Four of these in each robot carry the deck, and with it the whole upper body, above the chassis plate.

- The plate's top is 78 mm above the floor; the deck's underside is at 226 mm.
- Plate (8 mm) and deck (6 mm) are mild steel. Each has a 9 mm hole on the post's axis for an M8 x 20 screw.
- The posts stand at the corners of a rectangle 244 mm wide and 170 mm long.
- Worst load: a visitor pushes with 80 N, 1.0 m above the floor.
- Nothing else comes within 11 mm of the axis, apart from a cable tied to the front posts.
- Indoor air; 1200 a year.

The gap between plate and deck fixes the length at 148 mm. The push is small: 80 N x 0.92 m over a 170 mm base, shared by two posts, is about 220 N on each. What sizes the post is the screw.

An M8 screw clamps with roughly 17 kN. On a 20 mm post, the end face left between the chamfer and the 9 mm hole is about 200 mm², so the steel sees 85 MPa. A 14 mm post would leave under 60 mm², or about 300 MPa. The screw's own head presses on the plate as hard, and mild steel bears about 490 MPa under a clamped face, so 14 mm would hold too. 20 mm gives a broader foot, and 6 mm of wall round the thread instead of 3 mm.

I saw the posts from 20 mm bright bar, so the outside needs no turning. Both ends are faced, chamfered 0.8 mm and tapped M8, 18 mm deep. The screws reach 12 mm in at the plate and 14 mm at the deck. Free-cutting steel suits the tapping, and zinc keeps it from rusting. Both ends are alike, so a post can't go in upside down.

CAD program (CadQuery, mm):

```python
"""Post. Z = 0 is its lower end, on the plate's top, 78 mm above the floor."""

import cadquery as cq

PLATE_Z = 70
PLATE_T = 8
FLOOR = PLATE_Z + PLATE_T
DECK_Z = 226
POST_D = 20
POST_THREAD = (8, 18)


def tapped(body, thread, end):
    """Blind holes with a thread of (diameter, depth), and the tap drill's run-out."""
    d, depth = thread
    core = {3: 2.5, 4: 3.3, 5: 4.2, 6: 5, 8: 6.8}[d]
    return body.faces(end).workplane(origin=(0, 0, 0)).cboreHole(core, d, depth, depth + d / 2)


length = DECK_Z - FLOOR
post = (
    cq.Workplane("XY")
    .circle(POST_D / 2)
    .extrude(length)
    .faces("<Z or >Z")
    .edges()
    .chamfer(0.8)
)
for end in ("<Z", ">Z"):
    post = tapped(post, POST_THREAD, end)

result = post
```
